- A smooth seat for a steel hook that locks a folding sign open.
- Datum: the outer face of a pine leg, 21 mm wide, with the screw at its middle.
- Screw: 4 × 30 round-head wood screw, head 8 mm across, driven tight through this part; at least 20 mm must bite in the wood.
- Hook: 3 mm steel strip lying 1.7 to 4.7 mm off the leg, with a slot 5.7 mm wide. It drops on from above and may wander about a millimetre outward.
- The hook must not rub the leg or jam under the head.
- Load: 250 N across the axis, 500 N at worst.
- Rain, and about 1,000 hookings.
- 4,000 a year.

Because the screw has to be tight while the hook stays loose, this part must carry the clamping and set the gap. It is a flanged sleeve 6 mm long. The screw pulls it hard against the leg and still bites 24 mm.

The flange is 10 mm across and 1 mm thick. It spreads the clamping on the soft pine and keeps the hook off the leg. Between flange and head there is 5 mm for the 3 mm hook: 0.7 mm on the inside and 1.3 mm on the outside, where it wanders. A 0.5 mm chamfer on the flange leads a badly aimed hook onto the sleeve.

The sleeve is 5.2 mm outside, for 0.5 mm of play in the slot, with a 4.1 mm bore for the screw. That leaves a wall of only 0.55 mm, backed by the screw inside. Bearing pressure at worst is 500 / (5.2 × 3) = 32 MPa. I turn it from stainless 303, which machines freely and has no plating for the hook to wear off.

The part in CadQuery (millimetres):

```python
"""Catch bush."""

import cadquery as cq

STAY_T = 3
BUSH_D, BUSH_BORE, FLANGE_D, FLANGE_T, FLANGE_LEAD = 5.2, 4.1, 10, 1, 0.5
WASHER_GAP = 0.7
CATCH_ROOM = 1.3  # between the stay and the catch screw's head
PIVOT_BUSH_L = FLANGE_T + WASHER_GAP + STAY_T
CATCH_BUSH_L = PIVOT_BUSH_L + CATCH_ROOM
length = CATCH_BUSH_L

result = (
    cq.Workplane("XY")
    .circle(FLANGE_D / 2)
    .extrude(FLANGE_T)
    .faces(">Z")
    .edges()
    .chamfer(FLANGE_LEAD)
    .faces(">Z")
    .workplane()
    .circle(BUSH_D / 2)
    .extrude(length - FLANGE_T)
    .faces(">Z")
    .workplane()
    .hole(BUSH_BORE)
)
```
